A robot's inner mast has four upright posts of 20 × 20 mm square steel tube, 1.5 mm wall, on a 140 mm square between centres. Cross-members link neighbouring posts at two levels and keep the square from leaning when somebody pushes the chest. That push, 60 N, bends each end of a cross-member with about 6 N m. Facing post sides are 120 mm apart. Cable looms are tied along the mast, so nothing should stick out past the posts' faces. The finished mast is welded and coated as one piece. Eight per robot, 800 a year.

I cut these from the posts' own tube, 20 × 20 × 1.5 mm, so the frame needs one stock size. Each is sawn square to 120 mm and fits straight between the posts. Equal width brings the faces flush, which gives the looms a smooth run.

Strength does not decide the section: 6 N m on about 610 mm³ is only 10 MPa. A smaller tube would carry it, but it would leave a step at the post and a second size on the shelf.

Once both ends are welded shut, the air inside heats up and blows out through the last of the weld. A 3.2 mm hole at mid-length, through one wall, lets it escape.

The model, in build123d:

```python
"""Rung."""

from build123d import *

VENT_D = 3.2
TUBE, TUBE_WALL, TUBE_CORNER, POST_AT = 20, 1.5, 2, 70
RUNG_LENGTH = 2 * POST_AT - TUBE
CUT = Mode.SUBTRACT


def rods(places, d, z0, z1, mode=Mode.ADD):
    """A cylinder from z0 to z1 at each place."""
    with Locations(*places):
        with Locations((0, 0, (z0 + z1) / 2)):
            Cylinder(d / 2, z1 - z0, mode=mode)


def sideways(hand, z, x=0):
    """The place on a lateral axis at height z, x from the middle: its z points outward and its x up."""
    return Plane((hand * x, 0, z), x_dir=(0, 0, 1), z_dir=(hand, 0, 0)).location


length = RUNG_LENGTH

with BuildPart() as piece:
    with BuildSketch():
        RectangleRounded(TUBE, TUBE, TUBE_CORNER)
        RectangleRounded(TUBE - 2 * TUBE_WALL, TUBE - 2 * TUBE_WALL, TUBE_CORNER - TUBE_WALL, mode=CUT)
    extrude(amount=length)
    rods([sideways(1, length / 2)], VENT_D, 0, TUBE, CUT)  # vent for welding

result = piece.part
```
